Everything inside a robot head is mounted on this one deck, which turns with the head. Datum: its underside, x = 0 in the middle, y to the rear from the eyes.

- Below, at y = 84: a 48 mm housing with four M3 threads at 45° and two 3 mm dowels at the sides, all on a 41 mm circle. The upper of its two bearings, 32 mm outside, ends flush with its top and must be held down. Through it a 20 mm spindle, which does not turn with the deck, rises 3 mm above the datum, with a circlip 27 mm across that must run free.
- Above: two eye frames, M3 screws from above at (±45, 31) and (±45, 56), 3 mm pegs at (±31, 31) and (±31, 56). A rear frame, M3 at (±26.5, 119) and through to the housing at 205° and 335° of its circle.
- Below: the mouth frame, 2.9 mm screws from above at (±8.5, 22) and (±12, 55).
- Leads pass in a liner, 24.4 x 20.4 mm outside, at y = 39, and in a 12.4 mm collar at (21, 109). There the finished loom must go in from behind.
- Load: about 10 N at y = 0. 50 a year.

The modules above and below all need true positions on one flat face. A laser-cut sheet of aluminium 6061-T6, drilled and tapped in a jig, gives that without any tool.

At 3.04 mm it is stiff enough. Beside the front opening 77 mm of width is left, so 10 N acting about 47 mm ahead gives 470 / (77 x 3.04² / 6) = 4 MPa. From the housing's front screws, 70 mm behind the load, the same width sags 10 x 70³ / (3 x 69 000 x 77 x 3.04³ / 12) = 0.09 mm. The thickness also holds six M3 threads for the frames that are screwed on from above.

The central hole is 29.4 mm, so its edge laps the 32 mm bearing by 1.3 mm all round and keeps it in its housing without another ring. The 27 mm circlip still runs free in it, with 1.2 mm all round.

The lead openings are 0.6 mm larger than the liners that pass through them. From the rear one a 4 mm slot runs out to the back edge, so the loom can be slid in with its plugs on. The dowel holes are 3.1 mm, and the other plain holes 3.2.

The model, in build123d:

```python
"""Head plate."""

import math
from build123d import *

PIVOT_IN_HEAD = (0, 84, -90)
DECK_T = 3.04
YAW_Y = PIVOT_IN_HEAD[1]
YAW_BEARING = (20, 32, 7)
HOUSING_PCD = 41
DOWEL = (3, 8)
FRAME_BOLT_ANGLES = (205, 335)
EYE_FOOT = [(45, 31), (45, 56)]
MOUTH_SCREWS = [(8.5, 22), (12, 55)]
FRAME_SCREW = (26.5, 119)
HARNESS_HOLE = (21, 109, 10)
HATCH = (39, 22, 18)
LINER_T = 1.2
HARNESS_SLOT = 3
Z = Vector(0, 0, 1)
CUT = Mode.SUBTRACT
UP = (Align.CENTER, Align.CENTER, Align.MIN)


def spot(origin, z_dir, x_dir=None):
    return Location(Plane(origin, x_dir=x_dir, z_dir=z_dir))


def peg(start, way, length, d, mode=Mode.ADD):
    """A round boss, or a flat-bottomed hole."""
    with Locations(spot(start, way)):
        Cylinder(d / 2, length, align=UP, mode=mode)


def polar(r, degrees):
    return r * math.cos(math.radians(degrees)), r * math.sin(math.radians(degrees))


def ring_of(d, count, first=0):
    return [polar(d / 2, first + 360 * k / count) for k in range(count)]


def both_halves(points):
    return points + [(-x, z) for x, z in reversed(points)]


def housing_holes():
    """For the screws of the head plate, for those of the rear frame, and for the dowels."""
    return ring_of(HOUSING_PCD, 4, 45), [polar(HOUSING_PCD / 2, a) for a in FRAME_BOLT_ANGLES], ring_of(HOUSING_PCD, 2)


def both_sides(points):
    return [(side * x, y) for x, y in points for side in (-1, 1)]


PLATE_BOLTS, FRAME_BOLTS, PLATE_DOWELS = [[(x, YAW_Y + y) for x, y in holes] for holes in housing_holes()]


def hatch_outline(extra):
    """The way for the leads of the mouth."""
    return Pos(0, HATCH[0]) * RectangleRounded(HATCH[1] + 2 * extra, HATCH[2] + 2 * extra, 4 + extra)


def head_plate_outline():
    hatch = hatch_outline(LINER_T + 0.3)
    with BuildSketch() as outline:
        Polygon(*both_halves([(22, 17), (31, 25.5), (51, 25.5), (51, 69), (40, 74), (40, 108), (27, 127)]), align=None)
        fillet(outline.vertices(), 4)
        with Locations((0, YAW_Y)):
            Circle(YAW_BEARING[1] / 2 - 1.3, mode=CUT)  # its edge holds the upper bearing down
        add(hatch, mode=CUT)
        with Locations(HARNESS_HOLE[:2]):
            Circle(HARNESS_HOLE[2] / 2 + LINER_T + 0.3, mode=CUT)
            Rectangle(HARNESS_SLOT + 1, 30, align=(Align.CENTER, Align.MIN), mode=CUT)
    return outline.sketch


def eye_frame_pegs():
    return [(x - 14, y) for x, y in EYE_FOOT]


def head_plate_holes():
    """Centre, diameter and whether it is tapped."""
    plain = [(at, 3.2, False) for at in PLATE_BOLTS + FRAME_BOLTS + both_sides(MOUTH_SCREWS + eye_frame_pegs())] + [(at, DOWEL[0] + 0.1, False) for at in PLATE_DOWELS]
    return plain + [(at, 3, True) for at in both_sides(EYE_FOOT + [FRAME_SCREW])]


outline = head_plate_outline()
with BuildPart() as plate:
    extrude(outline, DECK_T, dir=Z)
    for at, d, _ in head_plate_holes():
        peg((*at, 0), Z, DECK_T, d, CUT)

result = plate.part
```
